An upright film roller turns between two steel plates, 8 mm thick below and 6 mm above, and this part holds the bearing at each end. Each plate has a 46.2 mm hole on the roller's axis and four countersunk holes for M5 screws on a 62 mm circle. The bearing is a 6005 (25 x 47 x 12 mm) on a 25 mm journal, which at the top passes on through the plate. Measured from the plate's inner face, the roller's 60 mm flange begins at 16 mm. The film pulls sideways with about 60 N at each end, and a brake spring and the roller's weight press down on the lower bearing with 350 N. Use is indoors, and 800 are needed a year.

The load is light, so accuracy and easy turning decide: aluminium 6061, turned from bar, with seat and pilot concentric. The same cup serves both plates.

A 46 mm pilot, 3 mm long, centres it in the plate's hole. The body is 14 mm high, 2 mm short of the turning flange. Its seat is 46.98 mm across and 12 mm deep, so the bearing sits flush with 0.02 mm of interference. Behind it, a 41 mm bore lets the journal through and leaves a shoulder 3 mm wide under the outer ring. The 350 N press on it with 350 / 415 mm² = 0.8 MPa.

Four M5 threads on the 62 mm circle leave 5 mm of metal to the seat and 4.5 mm to the 76 mm outside. They go right through, so they can be drilled in a simple jig. Lead-in chamfers of 0.8 mm help the bearing and the pilot to enter.

CAD program (CadQuery, mm):

```python
"""Bearing cup."""

import cadquery as cq

LEAD_IN = 0.8
SEAT_FIT = 0.02
CUP_D, CUP_H, CUP_PILOT_D, CUP_PILOT, CUP_BORE, CUP_PCD = 76, 14, 46, 3, 41, 62
BEARINGS = {608: (8, 22, 7), 6004: (20, 42, 12), 6005: (25, 47, 12), 6203: (17, 40, 12), 6204: (20, 47, 14)}


def bearing_seat(number):
    """The diameter and depth of the bore that takes a bearing."""
    return BEARINGS[number][1] - SEAT_FIT, BEARINGS[number][2]


seat, depth = bearing_seat(6005)
cup = (
    cq.Workplane("XY")
    .circle(CUP_D / 2)
    .extrude(CUP_H)
    .faces("<Z")
    .workplane()
    .circle(CUP_PILOT_D / 2)
    .extrude(CUP_PILOT)
    .faces("<Z")
    .edges()
    .chamfer(LEAD_IN)
    .faces(">Z")
    .workplane()
    .cboreHole(CUP_BORE, seat, depth)
    .faces(">Z")
    .edges()
    .chamfer(LEAD_IN)
    .faces(">Z")
    .workplane()
    .polarArray(CUP_PCD / 2, 45, 360, 4)
    .hole(5)
)

result = cup
```
